The door closes the battery bay in a small quadcopter's belly and carries the cell. Datum: floor level under the body's middle; x to the tail, z up.

- Outer face at z = 3. The bay starts at x = -14.8; half width 15.9 there, 14.9 from x = -7 to 14, 13.2 at 28.
- The front wall has slots at y = ±(10.95 to 12.4), up to z = 6.1 and open below. Ahead of them, from x = -15.8 forward, lies the belly's floor, z = 3 to 3.9, on which the tongues can rest.
- Ledges 3.4 mm long at x = -3.7 and 14.9, y = ±(12.8 to 15.5), z = 3 to 3.9.
- Behind x = 31.1 the body is cut away up to z = 8.4. The door completes the tail there: (30.9, ±14.2) to (37.9, ±7.7) at z = 22, leaning in 1 degree downward. The tail wall is 1.1 thick at its lower edge.
- Cell: 32 x 20 x 7 mm, 8.9 g, centred at x = 1.7, pressed down with 1 N. It needs cooling.
- Opens by fingers, sliding tailward at most 4 mm.
- Falls of 0.75 m. 200,000 yearly.

In a fall the cell hits the door, so the catch should not carry it. The door slides instead: two tongues enter the front slots and four lugs lie on the ledges, so six places bear the load. A travel of 3.2 mm frees them all, since the tongues stand 2.6 mm out and the lugs overlap the ledges by 3.0.

It is one ABS moulding, 0.9 mm thick. Two ribs, 2 mm high, stiffen the plate and end as the tongues.

At the tail the plate turns up into a lip that completes the body's shape. Two square barbs on it stand 0.8 mm up behind the tail wall. They only stop the sliding. Pressing the lip down bends the plate behind the rear lugs, which frees the barbs. The slits beside them hardly help, as they end 2 mm below the lip's edge.

A slot at x = 33 takes a fingernail. Two cooling slots, 16 x 2.4 mm, lie at x = 20.4 and 24, behind the cell's end at 17.7, so nothing pushed straight in can poke the pouch.

The part in FreeCAD (millimetres):

```python
"""Battery door."""

import math
import FreeCAD as App
import Part
from FreeCAD import Vector

AXLE_Z = 22  # height at which the body's outline is given
WALL = 0.9
DRAFT = 1
POST_DRAFT = 0.6
SHUT_DRAFT = 3  # edges of windows and steps at which a mould shuts steel on steel
PLAY = 0.1  # behind each catch and beside each guide, as much as a moulding strays
BODY_HALF = [(37.9, 7.7), (30.9, 14.2), (14, 16.3), (-7, 16.2), (-11, 17.2), (-16.5, 17.2), (-19, 15.6), (-34.5, 14.8), (-38.7, 11), (-38, 7)]
BODY_CORNER = 2
BELLY_Z = 3
BAY_FRONT = -14.8
LIP_X, LIP_Z, LIP_SLIT_Y, LIP_SLIT = 31.1, 8.4, 6.3, (1, 3.2)  # the slits' width and height
DOOR_HALF = [(32.1, 12.2), (28.5, 12.2), (10.5, 14.7), (-10.4, 14.7), (-13, 15.3), (BAY_FRONT + 0.25, 15.3)]
DOOR_TOP, DOOR_SLIDE, TONGUE_L = BELLY_Z + WALL, 3.2, 2.6
DOOR_RIB_Y, DOOR_RIB_H, DOOR_RIB_END = (11.15, 12.2), 2, 32.6  # faces, height, rear end
DOOR_LUGS = (-3.7, 14.9)
DOOR_LUG_L = 3.4
DOOR_LUG_T = 1.1
DOOR_LUG_Y = 14.2
BARB_Y, BARB_X, BARB_L, BARB_BITE = 3, 36.45, 1.8, 0.8  # square barbs behind the tail's wall; 3 N down on the lip frees them
NAIL_X, NAIL_SLOT = 33, (10, 2.4)
DOOR_VENTS, DOOR_VENT = (20.4, 24), (16, 2.4)  # behind the cell
SIDES = (-1, 1)


def lean(height, angle=DRAFT):
    """How far a drafted wall moves over a height."""
    return abs(height) * math.tan(math.radians(angle))


def both_sides(half):
    return half + [(x, -y) for x, y in reversed(half)]


def rectangle(x0, x1, y0, y1):
    (x0, x1), (y0, y1) = sorted((x0, x1)), sorted((y0, y1))
    return [(x0, y0), (x1, y0), (x1, y1), (x0, y1)]


def inset(points, by):
    """An anticlockwise outline with every side moved inward."""
    moved = []
    for before, here, after in zip(points[-1:] + points[:-1], points, points[1:] + points[:1]):
        a, b = [Vector(p[1] - q[1], q[0] - p[0], 0).normalize() for p, q in ((before, here), (here, after))]
        shift = (a + b) * (by / (1 + a.dot(b)))
        moved.append((here[0] + shift.x, here[1] + shift.y))
    return moved


def section(points, z, by=0, corner=0):
    """The wire of a convex outline at height z, moved inward and with rounded corners."""
    points = [Vector(x, y, z) for x, y in inset(points, by)]
    if not corner:
        return Part.makePolygon(points + points[:1])
    arcs = []
    for before, here, after in zip(points[-1:] + points[:-1], points, points[1:] + points[:1]):
        a, b = (before - here).normalize(), (after - here).normalize()
        half = a.getAngle(b) / 2
        reach = corner / math.tan(half)
        middle = here + (a + b).normalize() * (corner / math.sin(half) - corner)
        arcs.append((here + a * reach, middle, here + b * reach))
    edges = []
    for arc, following in zip(arcs, arcs[1:] + arcs[:1]):
        edges += [Part.Arc(*arc).toShape(), Part.makeLine(arc[2], following[0])]
    return Part.Wire(edges)


def drafted(points, z0, z1, by=0, corner=0, angle=DRAFT):
    """A prism that narrows from z0 to z1; with a negative angle it widens."""
    move = math.copysign(lean(z1 - z0, angle), angle)
    end_corner = corner - move if corner else 0
    return Part.makeLoft([section(points, z0, by, corner), section(points, z1, by + move, end_corner)], True, True)


def sheet(points):
    """An outline as thick as the door's plate."""
    return Part.Face(section(points, BELLY_Z)).extrude(Vector(0, 0, WALL))


def slot(x, length, width):
    """A round-ended slot along y, as deep as the door's plate."""
    r, y = width / 2, (length - width) / 2
    wire = Part.Wire([
        Part.makeLine(Vector(x + r, -y, BELLY_Z), Vector(x + r, y, BELLY_Z)),
        Part.Arc(Vector(x + r, y, BELLY_Z), Vector(x, y + r, BELLY_Z), Vector(x - r, y, BELLY_Z)).toShape(),
        Part.makeLine(Vector(x - r, y, BELLY_Z), Vector(x - r, -y, BELLY_Z)),
        Part.Arc(Vector(x - r, -y, BELLY_Z), Vector(x, -y - r, BELLY_Z), Vector(x + r, -y, BELLY_Z)).toShape(),
    ])
    return Part.Face(wire).extrude(Vector(0, 0, WALL))


def bar(y, points, width):
    """A profile of x and z extruded evenly to both sides of y."""
    corners = [Vector(x, y - width / 2, z) for x, z in points]
    return Part.Face(Part.makePolygon(corners + corners[:1])).extrude(Vector(0, width, 0))


BODY = both_sides(BODY_HALF[:3])  # the tail, as far as the door needs it


def lip_slits():
    width, height = LIP_SLIT
    return [drafted(rectangle(BARB_X - PLAY, 39, side * LIP_SLIT_Y - width / 2, side * LIP_SLIT_Y + width / 2), BELLY_Z - PLAY, BELLY_Z + height) for side in SIDES]


front, rib, crest = DOOR_HALF[-1][0], DOOR_TOP + DOOR_RIB_H, LIP_Z + BARB_BITE
tip, (face, back) = front - TONGUE_L, DOOR_RIB_Y

# the lip that closes the tail
tail = drafted(BODY, LIP_Z - 0.15, BELLY_Z, lean(AXLE_Z - LIP_Z), BODY_CORNER)
tail = tail.cut(drafted(BODY, LIP_Z, DOOR_TOP, lean(AXLE_Z - LIP_Z) + WALL, BODY_CORNER - WALL))
tail = tail.common(drafted(rectangle(LIP_X + 0.25, 45, -20, 20), BELLY_Z - 1, LIP_Z, angle=SHUT_DRAFT))
for slit in lip_slits():
    tail = tail.cut(slit)

# plate, notched round the shell's ledges
plate = sheet(both_sides(DOOR_HALF))
for x in DOOR_LUGS:
    for side in SIDES:
        plate = plate.cut(sheet(rectangle(x - DOOR_LUG_L / 2 - DOOR_SLIDE - 3 * PLAY, x + DOOR_LUG_L / 2 + 2 * PLAY, side * back, side * 17)))
door = tail.fuse(plate).removeSplitter()

# cooling slots, and one for a fingernail
for x in DOOR_VENTS:
    door = door.cut(slot(x, *DOOR_VENT))
door = door.cut(slot(NAIL_X, *NAIL_SLOT))

# on each side a rib that ends in a tongue, two lugs and a barb
fittings = bar((face + back) / 2, [(tip, DOOR_TOP + 0.4), (tip + 0.8, DOOR_TOP), (DOOR_RIB_END, DOOR_TOP), (DOOR_RIB_END, rib), (tip + 0.8, rib), (tip, rib - 0.4)], back - face)
for x in DOOR_LUGS:
    nose, heel = x - DOOR_LUG_L / 2 + 0.4, x + DOOR_LUG_L / 2
    outline = [(nose, DOOR_TOP + 0.25), (nose + 0.6, DOOR_TOP), (heel, DOOR_TOP), (heel, DOOR_TOP + DOOR_LUG_T), (nose, DOOR_TOP + DOOR_LUG_T)]
    fittings = fittings.fuse(bar((back + DOOR_LUG_Y) / 2, outline, DOOR_LUG_Y - back))
nose, lip = BARB_X - BARB_L, BODY_HALF[0][0] - WALL
barb = bar(BARB_Y, [(nose, DOOR_TOP), (lip, DOOR_TOP), (lip, LIP_Z - 0.15), (BARB_X, LIP_Z - 0.15), (BARB_X, crest), (BARB_X - 0.4, crest), (nose + PLAY, LIP_Z - 0.3)], 2 * WALL)
barb = barb.common(drafted(rectangle(30, 40, BARB_Y - 0.6, BARB_Y + 0.6), DOOR_TOP, crest, angle=POST_DRAFT))
for part in (fittings, barb):
    door = door.fuse(part).fuse(part.mirror(Vector(0, 0, 0), Vector(0, 1, 0)))

result = door.removeSplitter()
Part.show(result)
```
